- Joins a torch arm to the side of a tilting head, so that the arm can be taken off for transport.
- Datum: the tilt axis, and the arm's centre line.
- Head: its top is 33 mm above the axis; its side is flat from 25 mm above to 18 mm below. M8 threads lie 38 mm to each side, 18 mm above and 6 mm below the axis.
- Arm: a steel channel 50 mm wide, from 18 mm above to 19 mm below the axis, 4 mm thick.
- An insulating plate on the same face begins 52 mm from the centre line.
- Load: 20 N m, bending the arm up or down.
- M8 washers are 16 mm across.
- Quantity: 1,000 a year.

A flat plate welded across the arm's end turns four screws into a stiff joint. I laser-cut it from S235, the same steel as the arm, so it welds easily.

It is 100 mm wide, which leaves 2 mm to the insulating plate and 4 mm beside the washers. It is 54 mm high: level with the head's top, and 2 mm below the arm for the lower weld. Between the arm's side and the washers there are 5 mm for the side welds.

With the screw rows 24 mm apart, 20 N m pulls each screw with about 420 N. That force acts 13 mm outside the arm. On half the plate's height, 5 mm thick, it gives 5,500 / 112 = 49 MPa. The four holes are 9 mm.

CAD program (build123d, mm):

```python
"""Arm plate."""

from build123d import *

CLEAR = {3: 3.4, 4: 4.5, 5: 5.5, 6: 6.6, 8: 9}
HEAD_TOP = 33
FACE_ROWS = (18, -6)
ARM_SCREW_X = 38
ARM_PLATE_W, ARM_PLATE_T = 100, 5

with BuildPart() as plate:
    with BuildSketch():
        with Locations((0, sum(FACE_ROWS) / 2)):
            RectangleRounded(ARM_PLATE_W, 2 * (HEAD_TOP - sum(FACE_ROWS) / 2), 2)
            with GridLocations(2 * ARM_SCREW_X, FACE_ROWS[0] - FACE_ROWS[1], 2, 2):
                Circle(CLEAR[8] / 2, mode=Mode.SUBTRACT)
    extrude(amount=ARM_PLATE_T)

result = plate.part
```
